- Bottom panel of a blimp's gondola. The craft lands on it, and ballast slides on it.
- Datum: x forward from the gondola's middle, y left. Underside level.
- Runs from a sloping hatch at x −15 (rising aft at 21°) to a sloping chin at x 120 (rising forward at 56°).
- Side frames 112.4 apart, 3 thick, with notches 20.2 long at x 13 and 92.
- Ballast drawer, 92 × 64, up to 1.2 kg, between two glued runners 64.6 apart.
- Downward range sensor, 16 diameter, at (4, −46); its face enters the panel.
- Payload screw, M4, at (110, 0). Its 5 N are taken by a post that stands on the panel and is pegged and glued into the front bulkhead, at x 100 to 103.
- Indoors, visible from below. Yearly need: one.

The heaviest load in bending is the drawer. Its 12 N, spread between the runners, bends the panel with 12 × 64.6 / 8 = 97 N mm. In 2 mm plywood, over the drawer's 92 mm length, that is 1.6 MPa. A landing pushes harder, but without a payload a flat floor backs the whole panel, and the side frames end flush with its underside. A payload touches down first, and pushes on the panel where the post and the front bulkhead back it. So 2 mm is ample, and the sheet is cut by laser and painted.

The ends stop 0.4 mm and 1.1 mm short of the corners. The panel then meets hatch and chin at the inner edges, with square cuts all round. Two 20 mm fingers a side key it into the frames.

The sensor's hole is 16.4 mm. It lies so far to the side that only 2 mm of wood remains at the edge, but that strip is glued against the side frame. The place keeps the sensor clear of the drawer and lets it look past the payload.

The payload's hole is 4.5 mm, loose on the M4 screw, because the post's thread does the holding.

CAD program (CadQuery, mm):

```python
"""Floor. Here x = 0 is the hatch's corner, at x -15 from the gondola's middle; z = 0 is the underside."""

import math
import cadquery as cq

WIDTH = 120
END_X, HEEL_Z, KEEL_X, CHIN_X, CHIN_Z = 162, 56, -15, 120, 63
SKIN, PANEL, PLY = 0.8, 2, 3  # birch plywood: side skins; walls, floor, tray and ribs; side frames, bulkheads and deck
TAB = 20
FINGERS = [28, 107]
SENSOR_HOLE = 16.4
DOWN_RANGER = (4, -46)  # looks past the payload
PAYLOAD_X = 110
INSIDE = WIDTH / 2 - SKIN - PLY  # half the room between the side frames

# the panel's ends stop short, so that neighbours meet at their inner edges
start = PANEL * math.tan(math.atan2(HEEL_Z, END_X + KEEL_X) / 2)
end = PANEL * math.tan(math.atan2(CHIN_Z, END_X - CHIN_X) / 2)

fingers = (
    cq.Workplane("XY")
    .pushPoints([(along, 0) for along in FINGERS])
    .rect(TAB, 2 * (INSIDE + PLY))
    .extrude(PANEL)
)

floor = (
    cq.Workplane("XY", origin=(start, 0, 0))
    .box(CHIN_X - KEEL_X - start - end, 2 * INSIDE, PANEL, centered=(False, True, False))
    .union(fingers)
    .faces(">Z")
    .workplane(origin=(0, 0, PANEL))
    .pushPoints([(DOWN_RANGER[0] - KEEL_X, DOWN_RANGER[1])])
    .hole(SENSOR_HOLE)
    .pushPoints([(PAYLOAD_X - KEEL_X, 0)])
    .hole(4.5)  # for the payload's M4 screw
)

result = floor
```
